A small aircraft camera sits in a two-part housing that tilts 90° downward. The rear part closes it and guides the cable. Needed: 60,000 a year.

Coordinates in millimetres: x on the tilt axis, y up with the camera level, z forward.
- The front part ends at z 0. It is 15.4 wide with radius 7.3 and walls 1.1 thick, and is glued on.
- Its trunnions, 4 across, lie on the x axis and pass half into this part.
- A flat cable, 6 wide, leaves the camera's board upward near z 0, then runs backward. Tilting must neither kink it nor pull at the camera.
- A fixed servo begins 7.9 behind the axis.
- Ribs inside the front part occupy y 1.8 to 3 and −3 to −1.8 at both ends.

The cable decides the outside. As the camera tilts down 90°, the cable winds onto this part, so I make it half a round drum of 7.3 mm radius. It takes up 7.3 × π / 2 = 11.5 mm, without a kink. The same radius stays 0.6 mm clear of the servo at every angle.

At the top, a notch 6.6 mm wide lets the cable out. It bends over a lip with a 0.8 mm radius and is glued there, so any pull ends in the housing and not at the camera's board. A radius that ends on a ramp short of the drum leaves a sharp edge, over which the wound cable turns 40°. So the 0.8 mm radius runs on into the drum's surface, to within 2°, and the mould parts at the lip's crown.

Four small ribs stand 1 mm forward of the rim and fit inside the front part's end walls with 0.06 mm to spare. They sit at y ±4, beside the ribs already there, and hold the halves in line along x while the glue sets. Half-round notches clear the trunnions by 0.05 mm, and so hold the halves in line in height.

It is an ABS moulding like any thin cup, with 1.1 mm walls, and glues easily. Only the cable notch needs more draft than the walls: with parallel sides, the mould's halves would rub on each other there. So each side opens by 3° from the lip's crown toward the rim, where the notch is 6.9 mm wide.

CAD program (build123d, mm):

```python
"""Camera back."""

import math
from build123d import *

DRAFT = 1
RIB = 1
DRUM_R = 7.3
DRUM_W = 15.4
CASE_WALL = 1.1
TRUNNION_D = 4


def tan(degrees):
    return math.tan(math.radians(degrees))


def outline(corners, inset=0.0):
    """A face through anticlockwise corners (x, y, radius), its sides moved in by inset (one for all, or one each)."""
    n, points = len(corners), [Vector(c[0], c[1]) for c in corners]
    moves = inset if isinstance(inset, list) else [inset] * n
    ways = [(points[(i + 1) % n] - points[i]).normalized() for i in range(n)]
    rounds = []
    for i, corner in enumerate(corners):
        a, b = ways[i - 1], ways[i]
        sine = a.cross(b).Z
        tip = points[i] + (b * moves[i - 1] - a * moves[i]) / sine
        if len(corner) < 3:
            rounds.append([tip])
            continue
        r = max(corner[2] - math.copysign(1, sine) * inset, 0.3) if moves is not inset else corner[2]
        half = math.acos(a.dot(b)) / 2
        rounds.append([tip - a * r * math.tan(half), tip + (b - a).normalized() * r * (1 / math.cos(half) - 1), tip + b * r * math.tan(half)])
    edges = []
    for here, there in zip(rounds, rounds[1:] + rounds[:1]):
        if len(here) == 3:
            edges.append(Edge.make_three_point_arc(*here))
        edges.append(Edge.make_line(here[-1], there[0]))
    return Face(Wire(edges))


def box(x0, x1, y0, y1, r=None):
    return [(x, y, r) if r else (x, y) for x, y in ((x0, y0), (x1, y0), (x1, y1), (x0, y1))]


def prism(shape, root, tip, draft=DRAFT, inset=0.0):
    """An outline or sketch at height root, drawn to height tip, toward which it narrows by the draft."""
    face = outline(shape, inset) if isinstance(shape, list) else shape.faces()[0]
    if face.normal_at().Z * (tip - root) < 0:
        face = -face
    face, way = Pos(0, 0, root) * face, Vector(0, 0, tip - root)
    return Solid.extrude_taper(face, way, draft) if draft else Solid.extrude(face, way)


def wedge(corners, root, tip, drafts):
    """Like prism, for sharp corners and a draft for each side."""
    rings = []
    for z in (root, tip):
        face = outline(corners, [abs(z - root) * tan(d) for d in drafts])
        rings.append([e @ 0 + Vector(0, 0, z) for e in face.outer_wire().order_edges()])
    low, high = rings
    walls = [[low[i - 1], low[i], high[i], high[i - 1]] for i in range(len(low))]
    return Solid(Shell([Face(Wire.make_polygon(points)) for points in (low, high, *walls)])).fix()


def across(profile, x0, x1):
    """A profile of corners (y, z, radius), drawn along x."""
    return Solid.extrude(Plane.YZ.offset(x0) * outline(profile), (x1 - x0, 0, 0))


def rod(y, z, x0, x1, d):
    return Solid.make_cylinder(d / 2, x1 - x0, Plane((x0, y, z), z_dir=(1, 0, 0)))


def rib(x0, x1, y0, y1, root, tip, draft=0.5, r=None):
    """A rib with these sizes at its tip; r rounds its ends."""
    grow = abs(tip - root) * tan(draft)
    solid = wedge(box(x0 - grow, x1 + grow, y0 - grow, y1 + grow), root, tip, [draft] * 4)
    return solid.fillet(r, solid.edges().filter_by(upright)) if r else solid


def upright(edge):
    return abs((edge % 0.5).Z) > 0.9


def pair(solid):
    return [solid, solid.mirror(Plane.YZ)]


def drum(wall, side):
    """The front (side 1) or back half of the camera's drum."""
    with BuildPart() as half:
        add(rod(0, 0, -DRUM_W, DRUM_W, 2 * (DRUM_R - wall)))
        add(prism(box(-DRUM_W / 2, DRUM_W / 2, -10, 10), 0, side * 8, inset=wall), mode=Mode.INTERSECT)
    return half.part


def cable_notch():
    """The flat cable's way out. It is glued on the rounded lip, and leaves along the drum's tangent."""
    gap = across([(5.4, 1), (5.4, -1.9), (7.15, -1.9, 0.8), (6.2, -4), (9, -4), (9, 1)], -4, 4)  # below the lip's radius it only grazes the drum
    return [gap & rib(-3.3, 3.3, 5, 10, root, -2.7, 3) for root in (2, -5)]  # the mould parts at the lip's crown, from which the sides open both ways


inner = DRUM_W / 2 - CASE_WALL
with BuildPart() as case:
    add(drum(0, -1))
    add([drum(CASE_WALL, -1), rod(0, 0, -DRUM_W, DRUM_W, TRUNNION_D + 0.1)], mode=Mode.SUBTRACT)
    add(cable_notch(), mode=Mode.SUBTRACT)
    for y in (4, -4):  # ribs whose ends locate it in the front half
        add(pair(rib(inner - 1.1, inner + 0.5, y - RIB / 2, y + RIB / 2, -6, 0) & drum(CASE_WALL / 2, -1)))
        add(pair(rib(inner - 1.05, inner - 0.08, y - RIB / 2 + 0.02, y + RIB / 2 - 0.02, 0, 1)))

result = case.part
```
